A jaw crusher takes its 30 kW through this wheel, which also stores energy between bites. It runs outdoors.

- Drive: eight SPC belts from a 280 mm datum pulley at 980 rpm. The shaft must turn at 250 to 300 rpm.
- Torque: 1000 N m running, 2000 starting.
- Energy: at least 15 kJ in the rim at 275 rpm.
- Shaft: taper 1:10, 149 mm diameter at the hub's inner face, the datum, and narrowing outward. It ends at 241. A plate screwed to its end draws the wheel up.
- Key: 36 wide, 200 long, centred at 122; its top is parallel to the axis and 76.4 from it.
- The shaft's eccentric lies 12 off, toward the key, and needs a counterweight opposite.
- Room: 1400 diameter, 400 outboard; inboard, a seal ring of 180 diameter on the shaft comes to 3 from the datum, and screw heads further out come to 31.
- The shaft's other end takes a plain flywheel.
- 60 of each a year.

Speed sets the diameter. At 1000 mm outside, the belts' datum is 990, and 980 × 280 / 990 gives 277 rpm.

Grey iron GJL-300, sand-cast, puts cheap mass in the rim. At 14.4 m/s the rim's own pull is only 7200 × 14.4² = 1.5 MPa. The rim is 250 mm wide and 45 thick, which leaves at least 21 under the 24 mm grooves. About 180 kg remains there, moving at 13.7 m/s: ½ × 180 × 13.7² = 17 kJ.

The grooves are turned, not cast, so the same casting makes the plain flywheel. Three windows lighten the 56 mm web. The fourth side, opposite the keyway, stays whole as the counterweight.

The hub is 245 mm long and stands 4 mm past the shaft's end, so that the end plate pulls on the wheel, not the shaft. The bore follows the 1:10 taper, and the keyway's floor runs parallel to the axis like the key.

CAD program (CadQuery, mm):

```python
"""Pulley. The flywheel's casting, with belt grooves."""

from math import cos, radians, sin, tan
import cadquery as cq

DRAFT = 1.2
POCKET_DRAFT = 3
STOCK = 5
CAST_R = 6
WHEEL_SEAT_D = 149
WHEEL_TAPER = 1 / 10
KEY_W = 36
KEY_IN_HUB = 8.4
KEY_X = 712
LEAD_IN = 3
WHEEL_D, WHEEL_W, RIM_T, WEB_T, WEB_FILLET = 1000, 250, 45, 56, 20
HUB_D, HUB_IN, HUB_L = 250, 590, 245
HUB_OUT = HUB_IN + HUB_L
WINDOW_OUT_R, WINDOW_APEX, WINDOW_APEX_R, WINDOW_HALF, WINDOW_CORNER, WINDOW_EDGE = 405, 62, 135, 35, 80, 10
GROOVES, GROOVE_PITCH, GROOVE_ANGLE, GROOVE_DATUM_W, GROOVE_DATUM, GROOVE_H = 8, 25.5, 38, 19, 4.8, 24  # ISO 4183, SPC


def polar(length, angle, start=(0, 0)):
    return start[0] + length * cos(radians(angle)), start[1] + length * sin(radians(angle))


def slope(run, angle):
    return run * tan(radians(angle))


def taper_r(x):
    """The radius of a wheel's bore, x from the shaft's middle."""
    return (WHEEL_SEAT_D - (x - HUB_IN) * WHEEL_TAPER) / 2


KEY_ROOF = taper_r(KEY_X) + KEY_IN_HUB
SIDES = (1, -1)


def outline(*points):
    """A polygon; a third number rounds that corner."""
    corners = [point[:2] for point in points]
    sketch = cq.Sketch().polygon(corners + corners[:1])
    for point in points:
        if len(point) == 3:
            nearest = cq.selectors.NearestToPointSelector((point[0], point[1], 0))
            sketch = sketch.reset().vertices(nearest).fillet(point[2])
    return sketch.reset()


def turn(*points):
    """Revolves a half section (radius, z) about z."""
    return cq.Workplane("XZ").placeSketch(outline(*points)).revolve(360, (0, 0, 0), (0, 1, 0))


def drafted(wire, height, angle=DRAFT):
    """Lofts an outline from the parting up or down, with draft; a hole takes a negative angle."""
    end = wire.offset2D(-slope(abs(height), angle), "intersection")[0]
    return cq.Workplane(obj=cq.Solid.makeLoft([wire, end.moved(cq.Location((0, 0, height)))]))


def ring_section(r0, r1, z0, z1):
    return [(r0, z0), (r1, z0), (r1, z1), (r0, z1)]


def wheel_casting():
    """Parted in the middle of the web, which is left whole toward -x as a counterweight to the eccentric."""
    middle, hub, rim, top, bore = WHEEL_W / 2, HUB_D / 2, WHEEL_D / 2 - RIM_T, WHEEL_D / 2 + STOCK, taper_r(HUB_OUT) - STOCK
    web0, web1 = middle - WEB_T / 2, middle + WEB_T / 2
    lean = slope(web0, POCKET_DRAFT)
    window = (
        outline((0, WINDOW_APEX, WINDOW_APEX_R), *[polar(WHEEL_D, 90 - s * WINDOW_HALF, (0, WINDOW_APEX)) for s in SIDES])
        .circle(WINDOW_OUT_R, mode="i")
        .reset()
        .vertices(">Y")
        .fillet(WINDOW_CORNER)
        .reset()
        .wires()
        .val()
    )
    casting = turn(
        (bore, -STOCK), (hub, -STOCK, 2 * CAST_R), (hub + lean, web0, WEB_FILLET), (rim - lean, web0, WEB_FILLET), (rim, -STOCK), (top, -STOCK),
        (top + slope(middle, DRAFT), middle), (top, WHEEL_W + STOCK), (rim, WHEEL_W + STOCK), (rim - lean, web1, WEB_FILLET), (hub + lean, web1, WEB_FILLET),
        (hub, HUB_L + STOCK, 2 * CAST_R), (bore, HUB_L + STOCK))
    for height in (WEB_T / 2, -WEB_T / 2):
        opening = drafted(window, height, -POCKET_DRAFT).translate((0, 0, middle))
        for angle in (0, -90, -180):
            casting = casting.cut(opening.rotate((0, 0, 0), (0, 0, 1), angle))
    web = casting.faces("|Z").filter(lambda face: web0 - 1 < face.Center().z < web1 + 1).vals()
    edges = [e for face in web for wire in face.innerWires() if len(wire.Edges()) > 1 for e in wire.Edges()]
    return casting.newObject(edges).fillet(WINDOW_EDGE)


def wheel_profiles():
    """The rim with both faces, the outer face of the hub, and its taper bore."""
    top = WHEEL_D / 2
    rim = [(0, 0), (top - 2, 0), (top, 2), (top, WHEEL_W - 2), (top - 2, WHEEL_W), (0, WHEEL_W)]
    bore = [(taper_r(HUB_IN) + LEAD_IN, 0), *[(taper_r(HUB_IN + z), z) for z in (LEAD_IN, HUB_L)]]
    return rim, ring_section(0, HUB_D / 2 + STOCK, HUB_L, WHEEL_W + STOCK), bore


def make_flywheel():
    """About z from the hub's inner face."""
    rim, hub_face, bore = wheel_profiles()
    keyway = cq.Workplane("XY").box(KEY_ROOF, KEY_W, HUB_L, centered=(False, True, False))
    return (
        wheel_casting()
        .intersect(turn(*rim))
        .cut(turn(*hub_face))
        .cut(turn((0, 0), *bore, (0, HUB_L)))
        .cut(keyway)
    )


def belt_grooves():
    datum = WHEEL_D / 2 - GROOVE_DATUM
    flank = [(r, GROOVE_DATUM_W / 2 + slope(r - datum, GROOVE_ANGLE / 2)) for r in (WHEEL_D / 2 + 1, WHEEL_D / 2 - GROOVE_H)]
    section = flank + [(r, -z) for r, z in reversed(flank)]
    return [[(r, WHEEL_W / 2 + (k - (GROOVES - 1) / 2) * GROOVE_PITCH + z) for r, z in section] for k in range(GROOVES)]


result = make_flywheel()
for groove in belt_grooves():
    result = result.cut(turn(*groove))
```
